Leg straps of 38 mm webbing, 1.5 mm thick, end at the edges of the leg's carrier plates. I need the piece that ties a strap's sewn eye to the plate. Eight a machine, so 320 a year.

From the screw's centre, with x toward the plate's edge and y up the leg:

- One M5 thread in the plate's flat inner face.
- The plate ends at x +9. The webbing must pass outside that edge.
- A rail, much higher than the webbing, stands on the plate with its side at x −9, from y −2 downward.
- Pull: 500 N, nearly square to the plate and away from it.

The piece lies against the wearer's clothes and mustn't chafe the webbing, which is sewn on and stays on for good.

A flat plate with a slot is enough: the webbing is sewn round the bar beyond it. It is laser-cut from 4 mm 6061 and tumbled, which rounds the bar's edges for webbing and clothes.

The slot starts 10.5 mm from the screw, 1.5 mm outside the plate's edge, and is 39 mm long for the 38 mm strap. The bar is 6 mm wide. Taken as freely supported, it sees 500 × 39 / 8 = 2440 N mm on a section of 6 × 4² / 6 = 16 mm³, or 152 MPa.

The pull tips the anchor about its heel, 8.5 mm behind the screw, so the screw carries 500 × 26 / 8.5 = 1.5 kN. The heel stands 0.5 mm off the rail, which checks turning one way; the screw's clamping does the rest.

The part in FreeCAD (millimetres):

```python
"""Strap anchor. Its heel stands 0.5 mm off the rail, which checks turning one way only."""

import FreeCAD as App
import Part
from FreeCAD import Vector

LEG_WEB = 38
ANCHOR_T, ANCHOR_BAR, ANCHOR_SLOT, ANCHOR_REACH, ANCHOR_HEEL, ANCHOR_RIM = 4, 6, 4, 17.5, 8.5, 5  # reach: from its screw to its bar
CLEAR = {2.5: 2.9, 3: 3.4, 4: 4.5, 5: 5.5, 6: 6.6}


def rounded_plate(x, length, width, height, radius):
    """Plate with rounded corners, centred on (x, 0, 0)."""
    box = Part.makeBox(length, width, height, Vector(x - length / 2, -width / 2, -height / 2))
    upright = [e for e in box.Edges if e.BoundBox.ZLength > height / 2]
    return box.makeFillet(radius, upright)


def bore(shape, points, d, z0, z1):
    """Round holes along z, from z0 to z1."""
    for x, y in points:
        shape = shape.cut(Part.makeCylinder(d / 2, abs(z1 - z0), Vector(x, y, min(z0, z1))))
    return shape


web = LEG_WEB - 1
screws = [0]

length = ANCHOR_HEEL + ANCHOR_REACH + ANCHOR_BAR / 2
anchor = rounded_plate(length / 2 - ANCHOR_HEEL, length, web + 2 * ANCHOR_RIM + 2, ANCHOR_T, 3)
slot = rounded_plate(ANCHOR_REACH - (ANCHOR_BAR + ANCHOR_SLOT) / 2, ANCHOR_SLOT, web + 2, 2 * ANCHOR_T, 1)
anchor = anchor.cut(slot)
anchor = bore(anchor, [(0, y) for y in screws], CLEAR[5], -ANCHOR_T, ANCHOR_T)

result = anchor
Part.show(result)
```
